- Job: the fixed track of a travelling robot. It guides the carriage and houses the drive belt.
- Datum: centre of the cross-section, y up. The underside rests on cross members at y = −60.
- Guide rods: two, 16 mm, hardened, at x = ±56, y = +37. Rollers run on their outer sides.
- Belt: 50 mm wide, upper run at y = +58, return run at y = −23. Its clamps, 52 mm wide, reach down to y = +50.
- End blocks: 1,410 mm apart, each held by four M8 screws at x = ±41, y = +28 and −37.
- Hold-down: clamp noses enter a slot 8 on each side, centred at y = −45. M8 slot nuts sit underneath at x = ±20.
- Room: the carriage's opening reaches y = +61. It is 122 mm wide at the top and 130 mm wide below y = +42.
- Load: 45 kg moving, 39 N m of roll, 800 N of belt force.
- Dry hall; 200 a year.

Everything the rail must offer runs along its whole length, so one extrusion in 6063-T6 does it, sawn to 1,410 mm. A 120 mm square leaves 1 mm to the carriage's opening where that is narrowest.

The top groove is 54 mm wide and 11 mm deep, which clears the belt clamps by 1 mm at the sides and below. The return run has a closed chamber 68 mm wide, widening to 112 mm at mid-height, where 4 mm side walls remain.

Each rod lies in a 16 mm seat whose centre is 4 mm inside the flank. With the lips rolled over, the mouth is 13.9 mm wide, so the rod can't come out, yet 4 mm of it stands proud for the roller. A forming roller presses small grooves 10 mm above and below the rod's centre, and so closes the lips.

The four screw ports come out of the die at tapping size, so the ends only need M8 threads, 22 mm deep.

The model, in build123d:

```python
"""Rail."""

from types import SimpleNamespace as Sizes
from build123d import *

PITCH = {2: 0.4, 2.5: 0.45, 3: 0.5, 4: 0.7, 5: 0.8, 6: 1, 8: 1.25, 12: 1.75, 16: 2}
TAP_DRILL = {2: 1.6, 2.5: 2.05, 3: 2.5, 4: 3.3, 5: 4.2, 6: 5, 8: 6.8, 12: 10.2, 16: 14}
SLOT = Sizes(mouth=8, lip=4.5, wide=20, side=8, floor=11.6, deep=12.2, grid=40)  # profile slot 8
B6801, B6802, B6808, B6205 = (Sizes(bore=a, d=b, w=c) for a, b, c in ((12, 21, 5), (15, 24, 5), (40, 52, 7), (25, 52, 15)))
SLIP = 0.04
FRAME_TOP = 125
INNER_SLOT = 20
RAIL, RAIL_Y = 120, (-220, 1190)
RAIL_Z = FRAME_TOP + RAIL / 2
RAIL_SLOT_Z = 140
RAIL_PORT_X, RAIL_PORT_Z = 41, (148, 213)
GROOVE_W, GROOVE_DEEP, TOP_LINE_X = 54, 11, 43
ROD_D, ROD_X, ROD_Z = 16, 56, 222
LIP = Sizes(at=10, wide=1.4, deep=2, mouth=16.6)  # the grooves that close the lips on a rod, and the seat's mouth as extruded
CAR = Sizes(wide=280, long=336, plate=10, top=290, deck=256, skirt=205, end=10, port=(70, 264), skirt_port=(131, 214), screw=(120, 135), slot=80)
PLATE_TOP = CAR.top + CAR.plate
INNER_LONG = 488
TOP_T = 12
ARM_Z = 1030
INNER_Z = ARM_Z - TOP_T - INNER_LONG
SHOULDER_HIGH = 151.9
UPPER_ARM = 243.65
FOREARM = 213.25
WRIST = 85.35
SHOULDER_OUT, ELBOW_BACK = 119.85, 92.85
POSE = Sizes(base=16, shoulder=0, elbow=-70, wrist1=-20, wrist2=-90, wrist3=-52)
BEARING_Z = 7.5
BRAKE = Sizes(angle=120, r=21, screws=(1.5, 7), star=20.5, root=14, teeth=6, t=1, thread=12, spring=0.9, nut=26, flange=2.5, hub=14, pilot=0.5, spanner=17)
ROTOR_SEAL = Sizes(bore=16, d=22, w=3, plate=1.5, relief=0.5)  # it keeps the gear's grease from motor, brake and board
OUTPUT_RING = Sizes(d=15, bore=10, high=5, sunk=2, collar=3.5, read_at=11)
SHIELD_T = 3
COIL_GAP = 0.8
LOW_POST = 8
TOP_POST = 5
BOARD_T = 1.6


def joint_size(d, h, b, top, rim, slant, post, screw, count, band, blend, bearing, gear, motor):
    """One size of joint. z runs from the seam at its output toward the cap; the branch points along x at height h and ends at b. Its inside"""
    s = Sizes(d=d, h=h, b=b, top=top, rim=rim, slant=slant, post=post, screw=screw, count=count, band=band, blend=blend, bearing=bearing, gear=gear, motor=motor)
    s.spigot, s.seat_d, s.neck = d - 3 - 2 * screw, d - 2.4, d - 1
    s.head = {3: 5.6, 4: 7.5}[screw]  # DIN 965
    s.seal, s.thread, s.journal, s.recess = bearing.seal, bearing.d + 2, bearing.bore - SLIP / 2, bearing.bore - 5
    s.bearing_top = BEARING_Z + bearing.w
    s.floor = s.bearing_top - 6
    s.sleeve = s.floor - 0.5
    s.cup = s.bearing_top + 2.5
    s.ring = s.cup + gear.boss_t
    s.spline = s.cup + gear.deep
    s.nose = s.spline - B6801.w - 1
    s.spline_top = s.spline + gear.w
    s.wall = s.spline_top + ROTOR_SEAL.plate
    s.coil = s.wall + (7 if motor.d > gear.pcd else COIL_GAP)
    s.stack = s.coil + motor.head
    s.magnet = s.stack - 1
    s.shield = s.stack + motor.stack + motor.head + COIL_GAP
    s.rear = s.shield + SHIELD_T - 0.5 - B6802.w
    s.pocket = s.coil if motor.d > gear.pcd else s.wall + 11
    s.star = s.shield + SHIELD_T + 1.5
    s.nut = s.star + BRAKE.t + BRAKE.spring
    s.rotor_top = s.nut + BRAKE.flange + BRAKE.pilot
    s.board = s.shield + SHIELD_T + LOW_POST
    s.board_top = s.board + BOARD_T
    s.hub = s.board_top - OUTPUT_RING.sunk
    s.notch = post - 2.5
    s.plate = top - s.board_top > 15
    s.cap_seat = s.board_top + TOP_POST + (1 + TOP_POST) * s.plate
    return s


LARGE = joint_size(90, 56, SHOULDER_OUT - 56, 112, 91.5, 13, 38, 4, 8, 10, 8, Sizes(bore=50, d=80, w=13, seal=(60, 72), shim=62),
                   Sizes(size=20, d=70, w=7.5, pcd=62, deep=21.3, pitch_d=50.8, boss=32, boss_t=4.3, bore=16, boss_pcd=24, count=8, screw=(5, 18), ring_count=16),
                   Sizes(d=70, stack=10, head=5, gap_d=51, gap=0.6, bore=40, rim=2))
MEDIUM = joint_size(76, 48, 56, 100.5, 81, 11, 30, 3, 6, 8, 9, Sizes(bore=40, d=65, w=10, seal=(50, 58), shim=50),
                    Sizes(size=17, d=60, w=6.5, pcd=54, deep=21.4, pitch_d=43.2, boss=27.2, boss_t=3.6, bore=11, boss_pcd=19, count=6, screw=(5, 18), ring_count=16),
                    Sizes(d=50, stack=14, head=4, gap_d=35, gap=0.6, bore=26, rim=1.6))
SMALL = joint_size(64, 44, WRIST - 44, 91, 73.5, 11, 24.5, 3, 6, 8, 6, Sizes(bore=30, d=55, w=10, seal=(37, 47), shim=42),
                   Sizes(size=14, d=50, w=6, pcd=44, deep=18.5, pitch_d=35.6, boss=23, boss_t=3, bore=11, boss_pcd=17, count=6, screw=(4, 16), ring_count=8),
                   Sizes(d=40, stack=12, head=3.6, gap_d=25.5, gap=0.4, bore=17, rim=1.5))
ELBOW = Sizes(h=ELBOW_BACK - MEDIUM.h, b=47, blend=6)
FOOT = Sizes(d=128, high=SHOULDER_HIGH - LARGE.h, rim=14, cone=80, bore=90, pcd=110, seat=13, recess=14.6, pin=5, spot=18, cable_z=26, cable_angle=195)
DOWN = (Align.CENTER, Align.CENTER, Align.MAX)
BOTH = (1, -1)
FLIP = Rot(180, 0, 0)
HOLE_TABLE = []


def frame(origin, z, x=None):
    return Location(Plane(origin=origin, x_dir=x, z_dir=z))


def outline(points, plane=Plane.XY):
    """A polygon from (x, y) points; a third number rounds that corner."""
    turn = sum(a[0] * b[1] - a[1] * b[0] for a, b in zip(points, points[1:] + points[:1]))
    with BuildSketch(plane, mode=Mode.PRIVATE) as sketch:
        Polygon(*[p[:2] for p in points[::1 if turn > 0 else -1]], align=None)
        for p in points:
            if len(p) > 2:
                fillet(sketch.vertices().sort_by_distance((*p[:2], 0))[0], p[2])
    return sketch.sketch


def twofold(half):
    return half + [(-p[0], *p[1:]) for p in half[::-1]]


def pair(x, y, z=0):
    return [Pos(i * x, y, z) for i in BOTH]


def list_holes(places, d, deep, tapped=False, blind=False, pitch=None, head=0):
    HOLE_TABLE.extend(Sizes(at=at, d=d, deep=deep, tapped=tapped, blind=blind, pitch=pitch, head=head) for at in places)


def recessed(places, d, deep):
    with Locations(*places):
        Cylinder(d / 2, deep, align=DOWN, mode=Mode.SUBTRACT)


def tapped(places, d, deep, blind=True, pitch=None):
    list_holes(places, d, deep, True, blind, pitch)
    recessed(places, d, deep)
    if blind:
        recessed(places, TAP_DRILL[d], deep + 3 * PITCH[d])


def t_slot():
    """A slot 8 that opens upward at y = 0."""
    return outline(twofold([(SLOT.floor / 2, -SLOT.deep), (SLOT.wide / 2, -SLOT.side), (SLOT.wide / 2, -SLOT.lip), (SLOT.mouth / 2, -SLOT.lip), (SLOT.mouth / 2, 1)]))


T_SLOT = t_slot()
RAIL_PORTS = [(i * RAIL_PORT_X, z - RAIL_Z) for i in BOTH for z in RAIL_PORT_Z]


def rail_section(rolled=True):
    """The rods are laid into open seats, and a roller closes the lips on them."""
    half = RAIL / 2
    groove, line = (outline([(-wide / 2, 0), (0, -deep), (wide / 2, 0)]) for wide, deep in ((LIP.wide, LIP.deep), (1, 0.5)))
    mouth = outline(twofold([(ROD_D / 2, ROD_X - half), (LIP.mouth / 2, 0)]))
    with BuildSketch(mode=Mode.PRIVATE) as section:
        RectangleRounded(RAIL, RAIL, 2)
        with Locations((0, half)):
            Rectangle(GROOVE_W, 2 * GROOVE_DEEP, mode=Mode.SUBTRACT)
        with Locations(*pair(TOP_LINE_X, half)):
            add(line, mode=Mode.SUBTRACT)
        with Locations(*pair(ROD_X, ROD_Z - RAIL_Z)):
            Circle(ROD_D / 2, mode=Mode.SUBTRACT)
        with Locations(*[Location((i * half, ROD_Z - RAIL_Z + y), -90 * i) for i in BOTH for y in ((-LIP.at, LIP.at) if rolled else (0,))]):
            add(groove if rolled else mouth, mode=Mode.SUBTRACT)
        with Locations(*[Location((i * half, RAIL_SLOT_Z - RAIL_Z), -90 * i) for i in BOTH], *[Location((i * INNER_SLOT, -half), 180) for i in BOTH]):
            add(T_SLOT, mode=Mode.SUBTRACT)
        with Locations(*RAIL_PORTS):
            Circle(TAP_DRILL[8] / 2, mode=Mode.SUBTRACT)
        add(outline(twofold([(34, -44, 3), (34, -19, 3), (56, -19, 3), (56, 20, 3), (34, 20, 3), (34, 45, 3)])), mode=Mode.SUBTRACT)  # the belt returns here
        with Locations((44, 53), (-44, 53)):
            RectangleRounded(24, 7, 2, mode=Mode.SUBTRACT)
    return section.sketch


def branch(h, b):
    return frame((b, 0, h), (1, 0, 0), (0, 0, 1))


SIZES = {"Large": LARGE, "Medium": MEDIUM, "Small": SMALL}
Y = Vector(0, 1, 0)
Z = Vector(0, 0, 1)
ON_FRAME, ON_PLATE, LIFT_FOOT, ARM_BASE = (Pos(0, 0, z) for z in (FRAME_TOP, PLATE_TOP, INNER_Z, ARM_Z))
SHOULDER_AT = ARM_BASE * Pos(0, 0, SHOULDER_HIGH) * Rot(0, 0, POSE.base)
UPPER_AT = SHOULDER_AT * Pos(0, -SHOULDER_OUT, 0) * Rot(0, POSE.shoulder, 0)
FORE_AT = UPPER_AT * Pos(0, ELBOW_BACK, UPPER_ARM) * Rot(0, POSE.elbow, 0)
WRIST1_AT = FORE_AT * Pos(0, -WRIST, FOREARM) * Rot(0, POSE.wrist1, 0)
WRIST2_AT = WRIST1_AT * Pos(0, 0, WRIST) * Rot(0, 0, POSE.wrist2)
ELBOW_AT = FORE_AT * frame((0, -ELBOW.h, 0), Y, Z)


def arm_joint(name, size, at, body, output, outward, limits, rated, peak, speed):
    """The housing is part of body, the output flange of output; outward: the flange faces the hand."""
    s = SIZES[size]
    return Sizes(name=name, size=size, s=s, at=at, branch=at * branch(s.h, s.b), body=body, output=output, outward=outward, limits=limits, drive=dict(rated=rated, peak=peak, speed=speed))


HOSE_TURN, ELBOW_TURN, CAMERA_TURN = (-180, 180), (-160 - POSE.elbow, 160 - POSE.elbow), (-155, 80)
J1 = arm_joint("base", "Large", SHOULDER_AT * frame((0, 0, -LARGE.h), Z, -Y), "shoulder", "column", False, HOSE_TURN, 52, 56, 180)
J2 = arm_joint("shoulder", "Large", UPPER_AT * frame((0, LARGE.h, 0), -Y, Z), "upper arm", "shoulder", False, HOSE_TURN, 52, 56, 180)
J3 = arm_joint("elbow", "Medium", UPPER_AT * frame((0, MEDIUM.h, UPPER_ARM), -Y, -Z), "upper arm", "forearm", True, ELBOW_TURN, 28, 28, 180)
J4 = arm_joint("wrist1", "Small", FORE_AT * frame((0, -SMALL.h, FOREARM), Y, -Z), "forearm", "first wrist", True, HOSE_TURN, 10, 12, 360)
J5 = arm_joint("wrist2", "Small", WRIST1_AT * frame((0, 0, SMALL.h), -Z, Y), "first wrist", "second wrist", True, HOSE_TURN, 10, 12, 360)
J6 = arm_joint("wrist3", "Small", WRIST2_AT * frame((0, -SMALL.h, 0), Y, -Z), "second wrist", "hand", True, CAMERA_TURN, 10, 12, 360)
ARM = (J1, J2, J3, J4, J5, J6)
for j, socket in zip(ARM, (ARM_BASE * Pos(0, 0, FOOT.high), J1.branch, ELBOW_AT * FLIP, J5.branch, J6.branch, J6.at * Rot(0, 0, POSE.wrist3))):
    j.socket = socket
rolled = True

long = RAIL_Y[1] - RAIL_Y[0]
with BuildPart() as rail:
    extrude(rail_section(rolled), amount=long)
    tapped([Pos(*p, long) for p in RAIL_PORTS] + [Pos(*p, 0) * FLIP for p in RAIL_PORTS], 8, 22, blind=False)

result = rail.part
```
